The video chip of a fanless monitor gives off 2.5 W and needs help to lose it. The chip is 20 x 20 mm. It sits on a board that stands upright in use, so warm air rises along the board's face. Round the chip, an area of 60 mm across by 50 mm up is free of anything taller than the chip itself. A steel cover with holes lies 8.2 mm in front of the chip's face and must not be touched. Give the chip at least fifteen times its own area to the air. The part must stay on without holes in the board, where fast tracks run. We build 40,000 monitors a year, with one such chip each.

Fifteen times the chip's area is 6,000 mm², in less than 8.2 of height. Fins that run upward let the air rise between them, and they make the part one constant section: an aluminium extrusion, sawn to length, with no tool of its own beyond the die.

The section is 56 wide and 7.5 high, which leaves 0.7 to the steel cover. The base is 1.8 thick, to carry heat out from the small chip to the edges. Twelve fins, 1.2 thick and 5.7 high, stand with gaps of 3.8; closer fins would choke the slow air. Over a length of 46 their flanks give 12 x 2 x 5.7 x 46 = 6,300 mm². With the base and the tips it is nearly 9,000, about 20 times the chip.

Corners are rounded by 0.4 for the die. The flat underside is glued to the chip, so the board needs no holes. The chip's temperature remains to be measured.

The part in CadQuery (millimetres):

```python
"""Heat sink."""

import cadquery as cq

SINK_W, SINK_L, SINK_H, SINK_BASE, SINK_FIN, SINK_FINS = 56, 46, 7.5, 1.8, 1.2, 12

fins = (
    cq.Workplane("XY")
    .rarray((SINK_W - SINK_FIN) / (SINK_FINS - 1), 1, SINK_FINS, 1)
    .box(SINK_FIN, SINK_L, SINK_H, centered=(True, True, False))
)

sink = (
    cq.Workplane("XY")
    .box(SINK_W, SINK_L, SINK_BASE, centered=(True, True, False))
    .union(fins)
    .edges("|Y")
    .fillet(0.4)
)

result = sink
```
